- Carries the gear rack that drives a gantry's bridge along a welded beam.
- Heights are from the beam's top, which is flat for 126 mm; depths are from the rack's mounting side, 25 mm behind the beam's middle.
- Rack: five lengths of 500 mm end to end, 24 x 24, teeth up, back at height 10. M6 screws every 125 mm at height 18 stand 13 mm out of it. Two 6 mm pins per length, 250 apart.
- The pinion works from 100 to 2,160 mm along the 2,500.
- In front, guide blocks pass at 26 mm. Grease tubes cross at height 39.
- Peak tooth load: 2,550 N along, 985 N down, 905 N sideways.
- The beam is straight only to 2 mm.
- 40 a year.

A rack needs two true faces, and a beam that wanders by 2 mm offers none. I weld a mild steel bar to the beam and mill it afterwards, so that welding can't distort the finished seats.

The section is an L. An upright face takes the rack's side, and a ledge at height 10, 6 mm wide, sets its height and takes the 985 N that pushes it down. The upright is 19 mm thick, which leaves 7 mm to the guide blocks and holds all 13 mm of screw. It is 30 mm high, 9 mm under the grease tubes.

Four M6 screws hold each length by friction: 4 x 8 kN x 0.15 = 4.8 kN, against 2.55 kN. The pin holes are reamed through the racks once these are set, so the joints keep their pitch.

At 2,440 mm the bar ends 30 mm short of the racks at each end, outside the pinion's range. The last screw still has 32 mm of bar beyond it.

The part in build123d (millimetres):

```python
"""Rack bar."""

from functools import cache
from build123d import *

LEAD_IN = 0.5
DOWEL_GRIP = 0.02  # a dowel is pressed into one piece, reamed so much under, and slips into the other
STRIP_L = 2440
STRIP_T = 10
RACK_L = 500
RACK_PITCH = 125
RACK_HOLE = 8
RACK_PINS = 250
X_RACKS = 5  # butted with a gauge rack and screwed down; only then are their pin holes drilled and reamed on into the rack bar
RACK_BAR_W = 25
RACK_BAR_H = 30
RACK_LEDGE = 6
UP = (0, 0, 1)
RIGHT = (1, 0, 0)
BACK = (0, 1, 0)
HANGING = (Align.CENTER, Align.CENTER, Align.MAX)


def row(count, pitch, middle=0):
    return [middle + (i - (count - 1) / 2) * pitch for i in range(count)]


def grid(xs, ys, zs):
    xs, ys, zs = (v if isinstance(v, (list, tuple)) else [v] for v in (xs, ys, zs))
    return [(x, y, z) for x in xs for y in ys for z in zs]


def pair(pitch, middle=0):
    return row(2, pitch, middle)


def place(origin, z=UP, x=None):
    return Plane(origin=origin, z_dir=z, x_dir=x or (BACK if z[0] else RIGHT)).location


def facing(points, way):
    return [place(p, way) for p in points]


def block(x, y, z, mode=Mode.ADD):
    """A box between the limits x, y and z."""
    with Locations([(sum(x) / 2, sum(y) / 2, sum(z) / 2)]):
        Box(abs(x[1] - x[0]), abs(y[1] - y[0]), abs(z[1] - z[0]), mode=mode)


def drilled(points, way, d, depth):
    """Holes in the face that looks that way."""
    with Locations(*facing(points, way)):
        Cylinder(d / 2, depth, align=HANGING, mode=Mode.SUBTRACT)


def lead_in(points, way, d):
    with Locations(*facing(points, way)):
        Cone(d / 2 - LEAD_IN, d / 2 + LEAD_IN, 2 * LEAD_IN, align=HANGING, mode=Mode.SUBTRACT)


def reamed(points, way, d, depth):
    drilled(points, way, d, depth)
    lead_in(points, way, d)


def dowel_seats(points, way, d, depth):
    reamed(points, way, d - DOWEL_GRIP, depth)


def rack_holes(length, middle=0):
    return row(length // RACK_PITCH, RACK_PITCH, middle)


def rack_pins(count, middle=0):
    return [u for each in row(count, RACK_L, middle) for u in pair(RACK_PINS, each)]


@cache
def make_rack_bar():
    """Milled after welding: an upright seat, and a ledge that sets the rack's height."""
    with BuildPart() as p:
        block(pair(STRIP_L), (RACK_LEDGE - RACK_BAR_W, RACK_LEDGE), (0, RACK_BAR_H))
        block(pair(STRIP_L), (0, RACK_LEDGE), (STRIP_T, RACK_BAR_H), Mode.SUBTRACT)
        drilled(grid(rack_holes(X_RACKS * RACK_L), 0, STRIP_T + RACK_HOLE), BACK, 6, RACK_BAR_W - RACK_LEDGE)
        dowel_seats(grid(rack_pins(X_RACKS), 0, STRIP_T + RACK_HOLE), BACK, 6, RACK_BAR_W - RACK_LEDGE)
    return p.part


result = make_rack_bar()
```
